A hanging robot is carried by an octagonal welded ring, and this bar is half of one of its sides. Measured along the side from a pivot axis at its middle, the bar starts at the flat end of a pivot block at 12 mm, 22 mm high and 16 mm deep, and ends at 68 mm, where the next bar turns away by 45°. All bars of the ring take the section chosen here. A rope pulls with up to 270 N, in any direction, on an eye 78 mm from the bar's inner end. At the end of the ring's swing a 10 mm stop pin comes to rest on the bar, 21 mm from the pivot axis. It works in dry halls; 20 are needed a year.

The worst case treats the bar as a cantilever that takes the whole rope pull: 270 N × 78 mm = 21 N m. A round bar of 12.7 mm has a section modulus of 201 mm³, so the stress is 105 MPa, about half the yield of 304 stainless. The rest of the ring shares the load in practice.

Stock round bar only needs sawing. Its inner end is square and meets the pivot block with 1.65 mm of land on the block's 16 mm side, which leaves room for the weld. The outer end is mitred at 22.5°, half the 45° turn, so that two equal sections meet face to face. The length on the centre line is 68 − 12 = 56 mm. 304 welds well and needs no paint; the finished ring is passivated.

The part in CadQuery (millimetres):

```python
"""Ring half bar."""

from math import radians, tan
import cadquery as cq

RING_SIDE = 68
RING_BAR = 12.7
MITRE = 22.5
BLOCK_W = 24

start = BLOCK_W / 2
end = RING_SIDE
run = RING_BAR * tan(radians(MITRE))

bar = (
    cq.Workplane("YZ", origin=(start, 0, 0))
    .circle(RING_BAR / 2)
    .extrude(end - start + RING_BAR)
)

# waste beyond the mitred end
waste = (
    cq.Workplane("XY")
    .polyline(
        [
            (end + run, -RING_BAR),
            (end + 2 * RING_BAR, -RING_BAR),
            (end + 2 * RING_BAR, RING_BAR),
            (end - run, RING_BAR),
        ]
    )
    .close()
    .extrude(RING_BAR, both=True)
)

result = bar.cut(waste)
```
